One of three nested shafts in a robot's forearm, this part carries a wrist drive from a gear at the rear to a socket at the front. Both mates have internal involute splines of module 1 with 38 teeth. The gear's hub covers the first 28 mm from the part's rear end, our datum, and is bonded on; the socket's mouth is at 1,781 mm, takes 30 mm of spline and must slip on and off. A 20 mm bar turns separately inside, steadied by a plastic bush at 909 mm that must not wander. Outside runs a tube of 48 mm bore, with room for another bush at 959 mm. Torque peaks at 71 N m both ways, at up to 1,500 rpm. 300 a year.

The length matters more here than the torque. I cut the part from 40 × 26 mm C45 tube, 1,811 mm long, and leave the stock's skin between the ends.

Only the ends are worked. They are ground to 39.6 mm and splined with 38 teeth. A 12 mm relief groove behind each spline lets the hob run out, and its corners are rounded 2 mm. The groove is the weakest section, 35.3 mm outside, and 71 N m shears it with only 12 MPa. The rear shoulder stops the hub at 28 mm.

On its ends alone, such a tube would whirl at about 1,750 rpm, too close to 1,500. The outer bush at 959 mm is therefore needed, and the 40 mm outside leaves it a gap of 4 mm in the 48 mm bore.

The 26 mm bore leaves 3 mm round the bar for the inner bush. An M5 thread through the wall at 909 mm takes a set screw that keeps this bush in place.

CAD program (CadQuery, mm):

```python
"""Bend tube. z runs along it toward the front; its rear end, the datum, lies at z = -439."""

import math
import cadquery as cq

FOREARM = 1605
ROOT = 1.5
ROLL_FACE = -270
ROLL_RECESS = 6
SPLINE_TEETH, SPLINE_MODULE, SPLINE_PLAY, HOB_ROOM, RELIEF_CORNER = 38, 1, 0.03, 12, 2
PITCH_R = SPLINE_MODULE * SPLINE_TEETH / 2
TIP_R = PITCH_R + SPLINE_MODULE - 0.2
ROOT_R = PITCH_R - 1.25 * SPLINE_MODULE


def polar(radius, angle):
    return radius * math.cos(math.radians(angle)), radius * math.sin(math.radians(angle))


def half_tooth(module, count, radius, thinned):
    """Half the angle that an involute tooth takes up at a radius."""
    involute = lambda angle: math.tan(angle) - angle
    pitch, pressure = module * count / 2, math.radians(20)
    return math.degrees((math.pi * module / 2 - thinned) / (2 * pitch) + involute(pressure) - involute(math.acos(min(1, pitch * math.cos(pressure) / radius))))


def tooth_gaps(z0, z1):
    """Involute teeth of 20 degrees about z, with a tooth toward +x: what is cut away round them."""
    start = max(PITCH_R * math.cos(math.radians(20)), ROOT_R + 0.3 * SPLINE_MODULE)
    flank = [(r, half_tooth(SPLINE_MODULE, SPLINE_TEETH, r, SPLINE_PLAY)) for r in (start, (start + TIP_R) / 2, TIP_R + 0.2)]
    foot = flank[0][1] + math.degrees(0.2 * SPLINE_MODULE / ROOT_R)
    step = 360 / SPLINE_TEETH

    gaps = cq.Workplane("XY", origin=(0, 0, z0)).circle(TIP_R + 2).moveTo(*polar(ROOT_R, -foot))
    for k in range(SPLINE_TEETH):
        rising, falling = ([polar(r, k * step + s * a) for r, a in flank] for s in (-1, 1))
        if k:
            gaps = gaps.lineTo(*polar(ROOT_R, k * step - foot))
        gaps = (
            gaps.lineTo(*rising[0])
            .threePointArc(rising[1], rising[2])
            .lineTo(*falling[2])
            .threePointArc(falling[1], falling[0])
            .lineTo(*polar(ROOT_R, k * step + foot))
        )
    return gaps.close().extrude(z1 - z0)


def groove(z0, z1):
    """A groove round the outside of a piece along z, with round corners."""
    r = ROOT_R - 0.1
    return (
        cq.Workplane("XY", origin=(0, 0, z0))
        .circle(r + 5)
        .circle(r)
        .extrude(z1 - z0)
        .edges(cq.selectors.RadiusNthSelector(0))
        .fillet(RELIEF_CORNER)
    )


WHEEL_AT = {"B": -455, "R": -429}
SHAFT_D, SHAFT_BORE = 40, 26
HUB_END = WHEEL_AT["R"] + 18
QUILL_SHIM = 2
PLUGGED = 30
QUILL_BACK = FOREARM + ROLL_FACE + ROLL_RECESS - 1 + QUILL_SHIM
SHAFT_FROM, SHAFT_TO = WHEEL_AT["B"] + 16, QUILL_BACK + PLUGGED
FRONT_SHOULDER = QUILL_BACK - HOB_ROOM
BUSH_AT = 470
BUSH_TAP_D = 5

# Both ends are ground to size for their splines; the length between keeps the stock's skin.
inner, outer = SHAFT_BORE / 2, SHAFT_D / 2
tube = (
    cq.Workplane("XZ")
    .polyline([
        (inner, SHAFT_FROM),
        (TIP_R - 1.5, SHAFT_FROM),
        (TIP_R, SHAFT_FROM + 1.5),
        (TIP_R, HUB_END),
        (outer, HUB_END),
        (outer, FRONT_SHOULDER),
        (TIP_R, FRONT_SHOULDER),
        (TIP_R, SHAFT_TO - 1.5),
        (TIP_R - 1.5, SHAFT_TO),
        (inner, SHAFT_TO),
    ])
    .close()
    .revolve(360, (0, 0), (0, 1))
)

# Each spline runs from its end into the relief before its shoulder, in which the hob runs out.
tube = (
    tube.cut(groove(HUB_END - HOB_ROOM, HUB_END))
    .cut(tooth_gaps(SHAFT_FROM, HUB_END - HOB_ROOM + ROOT))
    .cut(groove(FRONT_SHOULDER, FRONT_SHOULDER + HOB_ROOM))
    .cut(tooth_gaps(FRONT_SHOULDER + HOB_ROOM - ROOT, SHAFT_TO))
)

bush_tap = cq.Workplane("YZ", origin=(0, 0, BUSH_AT)).circle(BUSH_TAP_D / 2).extrude(outer + 3)

result = tube.cut(bush_tap)
```
